Each knee cup on a child's standing wheelchair slides fore and aft on one rod, so that staff can set it to the child. Your rod joins the cup to the frame. 300 a year.

Datum is the front face of the cup's steel web, 3 mm thick with a 12.2 mm hole; the rod starts there and points forward. The frame's block has a 22.25 mm bore, 40 mm long. Its middle lies 57.8 mm ahead of the datum with the cup foremost and 122.8 mm with it rearmost. An M8 set screw comes up into the bore at that middle, and it must also stop the cup at both ends. With the cup foremost, the covers leave 150 mm ahead of the datum.

Worst load: a 60 kg child's whole weight, 590 N, resting on the cup 68 mm behind the web and 40 mm to one side of the rod.

The screw presses the rod against the bore's roof, clear of its floor, so the child's weight bends the rod over the screw. With the cup rearmost that is 590 x (122.8 + 68) = 113 N m. A 22 mm bar fills the bore. At the clamping flat it has about 886 mm³ of section modulus left, which gives 127 MPa. The weight also twists the rod with 590 x 40 = 24 N m, a shear of about 13 MPa. Together they come to 129 MPa, 55% of the yield of S235. Mild steel also welds well to the web.

The flat is 2.5 mm deep and 73 mm long. Less the 8 mm screw, that is exactly the 65 mm of travel, so its ends are the stops, and the screw keeps the cup from turning. Tightened with 10 N m, it presses with about 6 kN. At a friction of 0.15, on the flat 8.5 mm and on the bore 11 mm from the axis, that holds 6 x 0.15 x 19.5 = 17.6 N m of the twist. For the other 6 N m the press moves 1 mm off the axis, and the screw's tip reaches 2.75 mm.

At 145 mm the rod still fills the whole bore at full reach, where the block ends at 142.8 mm. A 12 mm spigot centres it in the web and ends 0.3 mm short of the far face, clear of the padding. It is bright bar, turned at both ends, with the flat milled.

The part in FreeCAD (millimetres):

```python
"""Knee rod. Origin on the front face of the cup's web; z points forward and y up, so the flat faces down to the screw."""

import FreeCAD as App
import Part
from FreeCAD import Vector

LOBE_Y = 122
ROLLER = (35, 55, 10)
MAST_T = 5
MAST_GAP = ROLLER[1] - 0.6
MAST_BACK = LOBE_Y + MAST_GAP / 2 + MAST_T
BACK_T = 8
BACK_Y = MAST_BACK + BACK_T
KNEE_Y = 250
KNEE_T = 3
KNEE_ROD_D = 22
KNEE_ROD_L = 145
KNEE_RANGE = (-10, 55)
KNEE_BLOCK = 40

KNEE_LOCK = KNEE_Y - BACK_Y - KNEE_BLOCK / 2
flat = True

r = KNEE_ROD_D / 2
spigot_tip = Part.makeCone(5.6, 6, 0.4, Vector(0, 0, -KNEE_T + 0.3))
spigot = Part.makeCylinder(6, KNEE_T - 0.7, Vector(0, 0, -KNEE_T + 0.7))
rod = Part.makeCylinder(r, KNEE_ROD_L - 1)
rod_tip = Part.makeCone(r, r - 1, 1, Vector(0, 0, KNEE_ROD_L - 1))
p = rod.multiFuse([spigot_tip, spigot, rod_tip]).removeSplitter()

if flat:
    # The cutter stands 1 mm proud of the rod
    length = KNEE_RANGE[1] - KNEE_RANGE[0] + 8
    corner = Vector(-r, -r - 1, KNEE_LOCK + KNEE_RANGE[0] - 4)
    p = p.cut(Part.makeBox(2 * r, 2.5 + 1, length, corner))

result = p
Part.show(result)
```
